- Lid of a rover's body, and base of its arm's turntable. 100 a year.
- Datum: rover's middle; x forward, heights from the lid's top face, mm.
- Body: 150 wide, rim at -2, mouth 178.4 x 140. Its ends lean inward at 40° from upright, and stand at x ±94.7 at the rim. Screw bosses of 4.4 radius at x 0, ±86.5, y ±71.8.
- Turntable axis at x 32. Its 65 mm bearing stands with its lower face at -5.2 and may be touched only outside 61 diameter. A housing ring round it has a 70 mm skirt down to -4.6 and four M3 screws on a 78 circle, at 45°. A 54 mm hub turns inside, down to -7.2.
- Servo below, shaft on that axis: case 40.4 x 20, its middle 10.1 behind the axis, ears' upper face at -15.6, holes 49.5 x 10. It must find its centre on the hub before it is tightened.
- Arm: 1.1 N m of tilt, 6.4 N weight, 1.08 N m servo stall.
- Rocker switch at x -58: cut-out 19.2 x 13, panel 0.8 to 2.5.
- Six servo leads pass down behind the turntable and need strain relief. The two from the shoulder have plugs, 8 mm wide, which lie stacked on the lid at y 21, from x -69 to -37. Cable ties at x -45 and -65 hold them down.

Tilt and weight reach the lid through the bearing, so that place gets the material: an 86 mm boss under the plate, with a 70.4 mm bore for the ring's skirt and a ledge 2.2 mm thick under the bearing's outer race. The pilots for the ring's screws are 7.4 mm deep.

Two blocks below the boss, about 8 mm thick, take the servo's ears. The window between them is 41.5 mm long for a 40.4 mm case, so the servo can shift about half a millimetre either way onto its centre.

Elsewhere the lid is 2 mm on the rim, plus a 1.4 mm spigot that drops into the mouth and locates it. Two cross ribs stiffen it. Round the switch it is thinned to 2 mm, for the catches. The lead hole is 24 x 12 mm with chamfered edges, and a flared tab beside it takes a cable tie.

It is printed in PLA on its flat top face. Only the ledge and the blocks need support.

The model, in FreeCAD:

```python
"""Deck. Heights count from the ground under the wheels; the lid's top face is at z 81."""

import math
import FreeCAD as App
import Part
from FreeCAD import Vector

SIDES = (-1, 1)  # right, left
M3_PILOT, M3_CLEAR = 2.5, 3.3
WINDOW_PLAY = 0.25
RUN_GAP = 0.3
LEAD_IN, EASE = 0.5, 0.3  # chamfers at bores and at windows
WHEEL_R = 55
NOSE_X, HALF_W, BELLY_Z, SEAM_Z, DECK_Z = 106, 75, 30.5, 79, 81
NOSE_HALF_H, BEVEL = 10.5, 40  # the upright band of nose and tail; the bevels' lean in degrees
WALL = 5
DECK_T = 3.4
MOUTH_X = 89.2
DECK_X = 94
DECK_SCREW_X, DECK_SCREW_Y = 86.5, 71.8
DECK_SCREWS = [(x, s * DECK_SCREW_Y) for x in (-DECK_SCREW_X, 0, DECK_SCREW_X) for s in SIDES]
DECK_BOSS_R = 4.4
SWITCH_X = -58
LEAD_HOLE_X, LEAD_HOLE, LEAD_EDGE = -36, (24, 12), 0.8  # under the parked arm
TIE_TAB = (3, 11, 8)
TIE_X = LEAD_HOLE_X + LEAD_HOLE[1] / 2 + 1
TIE_SLOT = (1.6, 3.2)
RIB_X, RIB_W, RIB_H = (10, 54), 3, 4
ROCKER_SWITCH_CUT_L = 19.2  # cut-out length
ROCKER_SWITCH_CUT_W = 13  # cut-out width
BIG_L = 40.4
BIG_W = 20
EAR_T = 2.5
BIG_UP = 10
BIG_AXIS = 10.1
BIG_MID = BIG_AXIS - BIG_L / 2
BIG_HOLES = [(BIG_MID + a * 49.5 / 2, b * 5) for a in SIDES for b in SIDES]
TABLE_X = 32
RING_T = 1.3
RING_GAP = 0.5
TABLE_Z = DECK_Z + RING_T + RING_GAP
SLEW_W = 7
SLEW_SHOULDERS = (54, 61)
SLEW_LEDGE = 2.2
SLEW_BOSS_D = 86
RING_SCREW_CIRCLE = 78
SKIRT_D = 70
SKIRT_PLAY = 0.2
HUB_FLANGE = 2
HUB_Z = TABLE_Z - SLEW_W - HUB_FLANGE
BASE_SERVO_Z = 62.9
PLUG_W = 8
DECK_PLUG_AT = (-46, 21)
PLUG_TIE_X = (-45, -65)  # a tie holds down each half of the shoulder leads' plugs

UP, DOWN = Vector(0, 0, 1), Vector(0, 0, -1)


def turned(point, degrees, about=(0, 0)):
    c, s = math.cos(math.radians(degrees)), math.sin(math.radians(degrees))
    return (about[0] + point[0] * c - point[1] * s, about[1] + point[0] * s + point[1] * c)


def hull_side(top, bottom=BELLY_Z):
    """Side outline of the chassis."""
    lean = math.tan(math.radians(BEVEL))
    high = WHEEL_R + NOSE_HALF_H
    low = WHEEL_R - NOSE_HALF_H
    x = NOSE_X
    front = [(x - (low - bottom) * lean, bottom), (x, low), (x, high), (x - (top - high) * lean, top)]
    return front + [(-a, b) for a, b in reversed(front)]


def prism(points, direction):
    return Part.Face(Part.makePolygon(points + points[:1])).extrude(direction)


def spigot_outline(z, inset=0):
    """Outline of the spigot, with notches round the bosses of the deck's screws."""
    a = MOUTH_X - RUN_GAP - inset
    b = HALF_W - WALL - RUN_GAP - inset
    r = DECK_BOSS_R + 2 * RUN_GAP + inset
    end = DECK_SCREW_Y - math.sqrt(r ** 2 - (a - DECK_SCREW_X) ** 2)
    half = math.sqrt(r ** 2 - (DECK_SCREW_Y - b) ** 2)
    crest = DECK_SCREW_Y - r
    edges = []
    for s in (1, -1):
        def at(x, y):
            return Vector(s * x, s * y, z)

        edges += [
            Part.LineSegment(at(a, -end), at(a, end)).toShape(),
            Part.Arc(at(a, end), at(DECK_SCREW_X, crest), at(DECK_SCREW_X - half, b)).toShape(),
            Part.LineSegment(at(DECK_SCREW_X - half, b), at(half, b)).toShape(),
            Part.Arc(at(half, b), at(0, crest), at(-half, b)).toShape(),
            Part.LineSegment(at(-half, b), at(half - DECK_SCREW_X, b)).toShape(),
            Part.Arc(at(half - DECK_SCREW_X, b), at(-DECK_SCREW_X, crest), at(-a, end)).toShape(),
        ]
    return Part.Wire(edges)


def drill_at(shape, places, diameter, depth, lead_in=0, along=DOWN):
    """Cuts holes from each place, downwards unless told otherwise."""
    for place in places:
        shape = shape.cut(Part.makeCylinder(diameter / 2, depth, Vector(*place), along))
        if lead_in:
            shape = shape.cut(Part.makeCone(diameter / 2 + lead_in, diameter / 2, lead_in, Vector(*place), along))
    return shape


BASE_SERVO = Vector(TABLE_X, 0, BASE_SERVO_Z)
RING_SCREWS = [turned((RING_SCREW_CIRCLE / 2, 0), 45 + 90 * k) for k in range(4)]


def on_ears(servo, holes, z=EAR_T):
    return [servo + Vector(x, y, z) for x, y in holes]


def cut_servo_seat(shape, servo, length, width, mid, depth, holes, pilot, pilot_depth):
    """Window and pilot holes for a servo whose ears lie with their upper face on the piece."""
    x, y = length / 2 + WINDOW_PLAY, width / 2 + WINDOW_PLAY
    shape = shape.cut(Part.makeBox(2 * x, 2 * y, depth + 1, servo + Vector(mid - x, -y, EAR_T - 1)))
    # lead-in
    wedge = Part.makeWedge(-x - EASE, 0, -y - EASE, -y, -x, x + EASE, EASE, y + EASE, y, x)
    wedge.Placement = App.Placement(servo + Vector(mid, 0, EAR_T), App.Rotation(Vector(1, 0, 0), 90))
    shape = shape.cut(wedge)
    return drill_at(shape, on_ears(servo, holes), pilot, pilot_depth, along=UP)


under, housing = DECK_Z - DECK_T, TABLE_Z - SLEW_W - SLEW_LEDGE

hull = prism([Vector(x, -HALF_W, z) for x, z in hull_side(DECK_Z)], Vector(0, 2 * HALF_W, 0))
deck = hull.common(Part.makeBox(2 * DECK_X, 2 * HALF_W, DECK_Z - SEAM_Z, Vector(-DECK_X, -HALF_W, SEAM_Z)))

# spigot that sets the deck in the tub
taper = (SEAM_Z - under) * math.tan(math.radians(10))
spigot = Part.makeLoft([spigot_outline(SEAM_Z), spigot_outline(under, taper)], True, True)
deck = deck.fuse(spigot).removeSplitter()

rib_l = 2 * (HALF_W - WALL - 2)
ribs = [Part.makeBox(RIB_W, rib_l, RIB_H, Vector(x - RIB_W / 2, -rib_l / 2, under - RIB_H)) for x in RIB_X]
# the turntable's bearing stands on a ledge in this boss
boss = Part.makeCylinder(SLEW_BOSS_D / 2, under - housing, Vector(TABLE_X, 0, housing))
# bar for the base servo's ears
bar_l = SLEW_BOSS_D - 3
bar = Part.makeBox(bar_l, BIG_W, housing - BASE_SERVO_Z - EAR_T, BASE_SERVO + Vector(-bar_l / 2, -BIG_W / 2, EAR_T))
for piece in ribs + [boss, bar]:
    deck = deck.fuse(piece).removeSplitter()

# The window is long, so that the servo centres on its horn before its screws are tightened.
deck = cut_servo_seat(deck, BASE_SERVO, BIG_L + 2 * RUN_GAP, BIG_W, BIG_MID, BIG_UP - EAR_T + 0.6, BIG_HOLES, M3_PILOT, 8.2)
deck = drill_at(deck, [(TABLE_X, 0, DECK_Z)], SKIRT_D + 2 * SKIRT_PLAY, DECK_Z - TABLE_Z + SLEW_W, LEAD_IN)
deck = drill_at(deck, [(TABLE_X, 0, DECK_Z)], SLEW_SHOULDERS[1], DECK_Z - HUB_Z + 2 * RUN_GAP)
deck = drill_at(deck, [(TABLE_X + x, y, DECK_Z) for x, y in RING_SCREWS], M3_PILOT, DECK_Z - housing)
deck = drill_at(deck, [(x, y, DECK_Z) for x, y in DECK_SCREWS], M3_CLEAR + 0.2, DECK_T)

r = LEAD_HOLE[1] / 2
y = LEAD_HOLE[0] / 2 - r
x0, x1 = LEAD_HOLE_X - r, LEAD_HOLE_X + r
slot = Part.Wire([
    Part.LineSegment(Vector(x1, -y, DECK_Z), Vector(x1, y, DECK_Z)).toShape(),
    Part.Arc(Vector(x1, y, DECK_Z), Vector(LEAD_HOLE_X, y + r, DECK_Z), Vector(x0, y, DECK_Z)).toShape(),
    Part.LineSegment(Vector(x0, y, DECK_Z), Vector(x0, -y, DECK_Z)).toShape(),
    Part.Arc(Vector(x0, -y, DECK_Z), Vector(LEAD_HOLE_X, -y - r, DECK_Z), Vector(x1, -y, DECK_Z)).toShape(),
])
deck = deck.cut(Part.Face(slot).extrude(Vector(0, 0, -DECK_T))).removeSplitter()
rims = [
    e for e in deck.Edges
    if abs(e.CenterOfMass.x - LEAD_HOLE_X) < r + 0.1
    and abs(e.CenterOfMass.y) < y + r + 0.1
    and e.BoundBox.ZLength < 0.1
]
deck = deck.makeChamfer(LEAD_EDGE, rims)

# tab for the cable tie, flared so that the tie stays on
thick, wide, high = TIE_TAB
left = [(wide / 2, under), (wide / 2, under - high + 3), (wide / 2 + 1.5, under - high + 1), (wide / 2 + 1.5, under - high)]
outline = [(-y, z) for y, z in left] + left[::-1]
tab = prism([Vector(TIE_X, y, z) for y, z in outline], Vector(thick, 0, 0))
deck = deck.fuse(tab).removeSplitter()

# slots for the plugs' ties
tie_t, tie_w = TIE_SLOT
for x in PLUG_TIE_X:
    for s in SIDES:
        y = DECK_PLUG_AT[1] + s * (PLUG_W + tie_t) / 2
        deck = deck.cut(Part.makeBox(tie_w, tie_t, 2 * DECK_T, Vector(x - tie_w / 2, y - tie_t / 2, under)))

cut_w, cut_l = ROCKER_SWITCH_CUT_W, ROCKER_SWITCH_CUT_L + 0.2
deck = deck.cut(Part.makeBox(cut_w, cut_l, DECK_T, Vector(SWITCH_X - cut_w / 2, -cut_l / 2, under)))
# thinned for the switch's catches
thin_w, thin_l = ROCKER_SWITCH_CUT_W + 2, ROCKER_SWITCH_CUT_L + 5
deck = deck.cut(Part.makeBox(thin_w, thin_l, DECK_T, Vector(SWITCH_X - thin_w / 2, -thin_l / 2, SEAM_Z - DECK_T)))

result = deck.removeSplitter()
Part.show(result)
```
